Front plate over the turn counter of a bench coil winder. The user reads the count through it and presses reset. Positions are across and up from the plate's centre.
- Seat on the housing: 86 x 93 mm, with a 66 x 76 mm opening and M3 threads on 75 x 81 mm.
- Display: 50.3 x 19 mm, centred at (0, 23), digits 14 mm high. A red window, 58 x 24 mm, is bonded behind the plate.
- Reset button: 6.8 mm across, at (21, −22).
- Lamp bezel: needs a 6.5 mm hole at (−21, −22).
- The counter board hangs from the back, with none of its screws showing in front.
- Wire clippings must stay out. 2,000 a year, no press tools.

A flat plate with a few openings, and no press tools, means laser cutting. The sheet is 1.5 mm aluminium 5052, which also takes welded studs on the back for the board, so none of the board's screws show in front.

At 85 x 91 mm the plate stays inside its seat and covers the opening on every side. Four 3.4 mm holes match the M3 threads.

The display opening is 52 x 18 mm. It shows the 14 mm digits with 2 mm above and below, and leaves the window a 3 mm border for adhesive all round. The reset hole is 8 mm, 0.6 mm clear of the button on every side, so the button cannot bind if the board sits slightly off. An open gap of that size would let clippings through to the board: wire up to 0.6 mm thick, and up to 1.2 mm if the button sits against one side. So a soft closed-cell foam ring is glued to the back round this hole before the board goes on: 12 mm outside, 8 mm bore, 9 mm long. The switch's 12 mm square body, 8 mm behind the plate, squeezes the ring by 1 mm, so a clipping that enters stops there and cannot reach the board. The lamp hole is 6.5 mm, as the bezel asks.

The part in CadQuery (millimetres):

```python
"""Panel."""

import cadquery as cq

SHEET = 1.5
M3_HOLE = 3.4
PANEL = (85, 91)
PANEL_SCREWS = (75, 81)
WINDOW = (52, 18)
WINDOW_V = 23
CONTROL_U, CONTROL_V, KEY_HOLE, LAMP_HOLE = 21, -22, 8, 6.5  # a foam ring glued behind the key hole keeps clippings out


def plate(size, corner, thickness):
    """A flat piece with rounded corners."""
    return (
        cq.Workplane("XY")
        .box(*size, thickness, centered=(True, True, False))
        .edges("|Z")
        .fillet(corner)
    )


result = (
    plate(PANEL, 1.5, SHEET)
    .faces(">Z")
    .workplane(origin=(0, 0, 0))
    .rarray(*PANEL_SCREWS, 2, 2)
    .hole(M3_HOLE)
    .faces(">Z")
    .workplane(origin=(0, 0, 0))
    .pushPoints([(CONTROL_U, CONTROL_V)])
    .hole(KEY_HOLE)
    .faces(">Z")
    .workplane(origin=(0, 0, 0))
    .pushPoints([(-CONTROL_U, CONTROL_V)])
    .hole(LAMP_HOLE)
    .cut(plate(WINDOW, 1, SHEET).translate((0, WINDOW_V, 0)))
)
```
